- One removable leg of a welding table, standing in the inside corner of two strips, each 80 mm deep, under the top.
- Datum: the top's underside, which rests on the leg's upper end.
- Bolts: M12, one through each strip, pulling with 33 kN. One is 50 mm down, 30 mm from the second strip's face; the other enters through the second strip, 22 mm down and 30 mm from the first. Seen from outside the first strip, the second is on the left.
- Tapped plates behind the holes take the bolts.
- A 16 mm bore in the top, 25 mm from both strips, must open into the leg.
- Foot: a tapped block is welded in from below, its lower face 742 mm down. Its cut corners stay open and drain the leg.
- Loads: 6.3 kN down; 900 N sideways, 813 mm below the strips, plus 26 Nm.
- Spatter and fluid get inside. 600 a year.

A hollow square section gives two flat faces to pull into the corner and leaves room inside for the tapped plates and whatever falls through the bore. Bolts 30 mm from each strip call for a 60 mm tube centred on them.

Sideways load governs: 900 N x 0.813 m + 26 Nm = 758 Nm. On a 60 x 60 x 4 tube, with a section modulus of about 14.5 cm³, that is 52 MPa, easy for S235. The 6.3 kN down adds only 7 MPa.

The tube is sawn square to 745 mm, which leaves a 3 mm recess below the block for its weld. Each bolt hole is drilled at 14.5 mm, clear of the M12 thread, through one wall only. Powder coat protects the outside, with the clamped faces masked. It hardly reaches the inside, which can rust where fluid runs down to the block's open corners. The wall can spare some: with 1 mm gone all round, the section modulus is still about 11.4 cm³, and the sideways load gives 66 MPa.

CAD program (FreeCAD, mm):

```python
"""Left leg tube, standing on z = 0; the top's underside is at z = LEG_L. The first strip is on the -Y side, the second on the -X side."""

import FreeCAD as App
import Part
from FreeCAD import Vector

LEG, LEG_WALL, LEG_R, LEG_L = 60, 4, 8, 745
LOW_BOLT, HIGH_BOLT = 50, 22  # under the top, in the first and the second strip
M12_CLEAR = 14.5


def leg_holes(side):
    """Mouth and outward direction of a leg's two bolt holes; side is -1 for a left leg, 1 for a right one."""
    return [
        (Vector(0, -LEG / 2, LEG_L - LOW_BOLT), Vector(0, -1, 0)),
        (Vector(side * LEG / 2, 0, LEG_L - HIGH_BOLT), Vector(side, 0, 0)),
    ]


def rounded_bar(width, radius):
    """Square bar of the leg's length, centred on the Z axis, with rounded long edges."""
    bar = Part.makeBox(width, width, LEG_L, Vector(-width / 2, -width / 2, 0))
    return bar.makeFillet(radius, [e for e in bar.Edges if e.Length > width + 1])


side = -1

tube = rounded_bar(LEG, LEG_R).cut(rounded_bar(LEG - 2 * LEG_WALL, LEG_R - LEG_WALL))
for mouth, out in leg_holes(side):
    tube = tube.cut(Part.makeCylinder(M12_CLEAR / 2, 2 * LEG_WALL, mouth, out * -1))

result = tube
Part.show(result)
```
